Each leg frame of a folding cart has two upright legs of 40 x 20 mm steel tube, with their narrow sides facing fore and aft of the frame's swing. We need the bar that joins them.

Datum is the bar's middle. The legs' inner faces are at 198 mm to each side, and the bar must stay within their 40 mm width. A removable shelf lies on the bar, held by M6 thumb bolts from above at 130 mm to each side; they reach 18 mm below the bar's top. For transport one of these bolts enters the bar's outer side instead, at mid height, 147 mm from the middle, and reaches 18.5 mm in.

The shelf puts 120 N on the bar. On a slope each leg's foot is pushed sideways with 30 N, 766 mm below the leg's pivot. Rain gets in. Both frames should use the same bar: 20,000 a year.

Bolts that reach 18.5 mm in, from two sides, ask for a hollow bar with depth to spare. A 25 x 25 x 1.2 mm tube of S235 gives 23.8 mm from each outer face to the wall opposite. It is sawn to 396 mm, welded between the legs and powder coated.

The slope load is the larger one. 30 N x 766 mm = 23 N m at each end, which is 27 MPa; at the bolt holes, with the shelf's load added, it is about 31 MPa.

A 1.2 mm wall is too thin to tap, so the bolts get rivet nuts. Their 9.2 mm holes are countersunk to 10 mm, which keeps the heads flush under the shelf. The two upper holes go right through, so the lower ones drain the tube. The side hole sits 17 mm along from its neighbour, and the two nuts do not meet inside. On the second frame it stays empty.

The model, in OpenSCAD:

```openscad
// Crossbar. The rivet nuts lie flush in the top wall; the holes under them drain the tube.

$fn = 96;

LEG_D = 20;
TUBE_WALL = 1.2;
TUBE_R = 2;
LEG_Y = 208;
CROSSBAR = 25;
CROSSBAR_LENGTH = 2 * LEG_Y - LEG_D;
RIVET_NUT_HEAD = 10;
RIVET_NUT_HOLE = 9.2;  // 9.06 once coated, for an M6 rivet nut of 9
STOW_Y = 147;
WING_Y = 130;
SIDES = [-1, 1];
eps = 0.01;

module rounded_square(size, r) {
    offset(r = r)
        square(size - 2 * r, center = true);
}

module tube() {
    rotate([90, 0, 0])
        linear_extrude(height = CROSSBAR_LENGTH, center = true, convexity = 4)
            difference() {
                rounded_square(CROSSBAR, TUBE_R);
                rounded_square(CROSSBAR - 2 * TUBE_WALL, TUBE_R - TUBE_WALL);
            }
}

// Hole with a 90 degree countersink, down from z = 0
module rivet_nut_hole(depth) {
    sink = (RIVET_NUT_HEAD - RIVET_NUT_HOLE) / 2;
    rotate_extrude()
        polygon([
            [0, -depth],
            [RIVET_NUT_HOLE / 2, -depth],
            [RIVET_NUT_HOLE / 2, -sink],
            [RIVET_NUT_HEAD / 2 + eps, eps],
            [0, eps]
        ]);
}

difference() {
    tube();

    for (s = SIDES)
        translate([0, s * WING_Y, CROSSBAR / 2])
            rivet_nut_hole(CROSSBAR + eps);

    // for the stowed shelf
    translate([-CROSSBAR / 2, -STOW_Y, 0])
        rotate([0, -90, 0])
            rivet_nut_hole(CROSSBAR / 2);
}
```
